- Moves the saddle of a milling machine across its knee, by power or hand crank, 6 mm a turn. It must not run back under load.
- Datum: rear face of the rear thrust bearing.
- Behind it: nut Tr40x6, 70 mm long, travelling between 107 and 427 mm.
- Ahead of it: thrust bearings 30 x 52 x 16 at 0-16 and 59-75 mm, a 30 mm bush between them, and a lock nut M30x1.5 at 75-87.
- Further ahead: a loose gear on a 25 mm bush, 88-125; a sliding clutch with 6 x 21 x 25 splines, 134-177, which moves 9 mm towards the gear to engage; a 21 mm bush, 245-270.
- Dial, crank dog: 21 mm bores, 6 mm cross pin at 349; the crank's catch at 424-429.
- Load: 12 kN either way; 61 N m before the feed's overload clutch slips.
- Fitted from the rear, through a 52 mm hole and then through the nut, which is already in place.
- Oiled by hand daily. 300 a year.

The screw has to push 12 kN both ways and hold its place. With a 6 mm lead on a 37 mm pitch diameter, the lead angle is 3°, below the friction angle of nearly 6°, so it locks itself.

I turn it from C45 in one piece, 875 mm long. The diameters fall from 40 to 30, 25 and 21 mm towards the front, as it goes in from the rear. A 33.5 mm collar presses on the rear thrust bearing through a loose steel ring, 30 x 48 x 10 mm, and the lock nut pulls on the front one.

The collar has to pass the nut, whose bore is only 34 mm. A plain collar of the thread's full 40 mm would stick there, and its shoulder would still end inside the bearing's 41 mm ball circle. The ring reaches past that circle. It is a piece of its own, to be added to the knee's parts list, and is slipped over the screw's tip between nut and bearing. The collar starts 10 mm behind the bearing to leave room for it, and its shoulder carries 12000 / 175 = 69 MPa, which C45 takes.

The thread is 400 mm long and covers the nut's whole path. Before it lies a 32.5 mm neck, just under the 33 mm thread root, where the threading tool runs out.

The splines end in 19.8 mm necks for the cutter. One of them carries the full torque: 16 x 61 / (π x 0.0198³) = 40 MPa, which C45 takes without hardening. Two circlip grooves keep the clutch and the loose gear in place.

The model, in CadQuery:

```python
"""Cross screw. z runs to the rear; the rear face of the rear thrust bearing, the brief's datum, is z = -565."""

from math import asin, cos, degrees, radians, sin
import cadquery as cq


def polar(r, angle, centre=(0, 0)):
    return (centre[0] + r * cos(radians(angle)), centre[1] + r * sin(radians(angle)))


def stepped(steps, start=0, edge=0.5):
    """Turns steps of (diameter, z at which it ends) from z = start, with both ends chamfered."""
    profile, z = [], start
    for d, end in steps:
        profile += [(d / 2, z), (d / 2, end)]
        z = end
    first, last = steps[0][0] / 2, steps[-1][0] / 2
    points = [(0, start), (first - edge, start), (first, start + edge), *profile[1:-1], (last, z - edge), (last - edge, z), (0, z)]
    return cq.Workplane("XZ").polyline(points).close().revolve(360, (0, 0, 0), (0, 1, 0))


def ring(inner, outer, start, end):
    """What a grooving tool takes away between two diameters."""
    return cq.Workplane("XY", origin=(0, 0, start)).circle(outer / 2).circle(inner / 2).extrude(end - start)


def spline_root(size):
    """A shaft's flute: how far its flat floor lies from the axis, and half its width."""
    count, minor, _, width = size
    return polar((minor - 2 * SPLINE_PLAY) / 2, 180 / count - degrees(asin((width - SPLINE_PLAY) / (minor - 2 * SPLINE_PLAY))))


def flute_corners(size):
    floor, half = spline_root(size)
    mouth = polar(size[2] / 4, 180 / size[0], (floor, half))
    return [(floor, -half), (mouth[0], -mouth[1]), mouth, (floor, half)]


RUN = 0.05
SPLINE_PLAY = 0.05
CENTRE_D = 5
DOG_HEIGHT = 7
CLUTCH_STROKE = 9
CIRCLIPS = {25: (23.9, 1.2, 31)}  # DIN 471: groove, thickness, outside
SPLINE_25 = (6, 21, 25, 5)
SCREW_D = 40
SCREW_ROOT, SPLINE_NECK = 32.5, (19.8, 6)  # run-outs for the threading tool and the spline cutters
COLLAR_D, THRUST_RING = 33.5, 10  # the collar passes the nut's 34 mm bore; length of the loose ring between it and the rear thrust bearing
KNEE_FRONT = -810
KNEE_FACE = -835
FRONT_ROOM = -640
TROUGH_Y = (-565, -130)
CLUTCH_Y, CLUTCH_LENGTH = -724, 36  # groove of the cross clutch
DOG_Y = CLUTCH_Y + CLUTCH_LENGTH / 2 + DOG_HEIGHT + CLUTCH_STROKE
HAND_TIP, HAND_D = -1000, 21
KNEE_DIAL_Y, KNEE_DIAL_LENGTH, DOG_PIN = KNEE_FACE - 0.3, 66, 13  # the dial starts 0.3 ahead of the 21 mm bush

screw = stepped(
    [(HAND_D - RUN, KNEE_FRONT + 4), (25 - RUN, FRONT_ROOM - 13), (30 - 0.02, TROUGH_Y[0] + THRUST_RING), (COLLAR_D, TROUGH_Y[0] + 30), (SCREW_ROOT, TROUGH_Y[0] + 40),
     (SCREW_D, TROUGH_Y[1] + 5)],
    start=HAND_TIP,
    edge=1.5,
)

# The front: splines for the clutch, and a groove for the loose crank's catch.
spline_start, spline_end = KNEE_FRONT + 4, DOG_Y + 2

# Where the cutters of 21 x 25 splines run out.
for z in (spline_start - SPLINE_NECK[1], spline_end):
    screw = screw.cut(ring(SPLINE_NECK[0], SPLINE_25[2] + 2, z, z + SPLINE_NECK[1]))

flute = (
    cq.Workplane("XY", origin=(0, 0, spline_start))
    .polyline(flute_corners(SPLINE_25))
    .close()
    .extrude(spline_end - spline_start)
)
for i in range(SPLINE_25[0]):
    screw = screw.cut(flute.rotate((0, 0, 0), (0, 0, 1), (180 + 360 * i) / SPLINE_25[0]))

groove, thick, _ = CIRCLIPS[25]
for z in (CLUTCH_Y - CLUTCH_LENGTH / 2 - thick, DOG_Y - thick - 0.1):
    screw = screw.cut(ring(groove, 25 + 2, z - 0.05, z + thick + 0.05))

screw = screw.cut(ring(17, 24, HAND_TIP + 6, HAND_TIP + 11))

pin_hole = (
    cq.Workplane("YZ")
    .center(0, KNEE_DIAL_Y - KNEE_DIAL_LENGTH - DOG_PIN)
    .circle(6 / 2)
    .extrude(15, both=True)
)
screw = screw.cut(pin_hole)

# 60 degree centres for turning and grinding.
for z, way in ((HAND_TIP, 1), (TROUGH_Y[1] + 5, -1)):
    centre = cq.Solid.makeCone(CENTRE_D / 2, 0, CENTRE_D * cos(radians(30)), cq.Vector(0, 0, z), cq.Vector(0, 0, way))
    screw = screw.cut(cq.Workplane(obj=centre))

result = screw
```
